A 1.7 kg robot that dances on smooth tables needs grip under the toe and heel of each metal foot, 4,000 pads a year in all. From the point under the ankle, in mm, the foot's underside is flat from 25 inboard to 47 outboard and then curves up into rims at 28 and 50; it ends 57.5 ahead and behind between 7 inboard and 30 outboard, with corners slanting back to 43 where the inboard curve begins and 49 where the outboard one does, and an opening in its middle reaches 23.3 ahead and behind. One foot at times carries the whole 17 N, and the pads are dragged sideways as the robot turns.

Grip on a smooth table calls for rubber, and a flat shape at this volume suits a simple cutting die and self-adhesive strip. Glue needs no holes in the foot and leaves no screw heads to scratch the table.

The pad is 1 mm thick and 76 mm wide. It starts 25 mm ahead of the ankle, 1.7 mm clear of the foot's opening, and runs to the toe's edge, so the robot can lean right out to the end of its foot. Pressure hardly matters: 17 N on two pads of about 2,200 mm² each is 0.004 MPa.

The foot is alike ahead and behind, so the heel takes the same outline turned over. One die cuts both, with the strip's adhesive up for one half and down for the other.

At each side the last 2 mm lie under the rim's curve and aren't stuck there. Rounded corners of 3 mm make them less likely to peel.

The pad is 2 mm wider at each side than the foot's flat, so its slants run on further and end at 41.4 on the inboard side and 48 on the outboard side, which lays them along the foot's own edges. Ended at the foot's 43 and 49, they would stick out past its slanting corners by up to 1.2 mm inboard and 0.8 mm outboard, where bare adhesive gathers dirt and the edge can catch.

The model, in CadQuery:

```python
"""Sole pad. One under the toe and, turned over, one under the heel."""

import cadquery as cq

SOLE, SOLE_INSET, SOLE_FROM = 1.0, 1, 25
FOOT_IN, FOOT_OUT, FOOT_LONG = -28, 50, 115
TOE_X = (-7, 30)
SOLE_IN_END, SOLE_OUT_END = 41.4, 48  # where the foot's slants, run on, meet the pad's wider sides

inner, outer = FOOT_IN + SOLE_INSET, FOOT_OUT - SOLE_INSET
toe = [
    (inner, SOLE_IN_END),
    (TOE_X[0], FOOT_LONG / 2),
    (TOE_X[1], FOOT_LONG / 2),
    (outer, SOLE_OUT_END),
]

pad = (
    cq.Workplane("XY")
    .polyline([(inner, SOLE_FROM), *toe, (outer, SOLE_FROM)])
    .close()
    .extrude(SOLE)
    .edges("|Z")
    .fillet(3)
)

result = pad
```
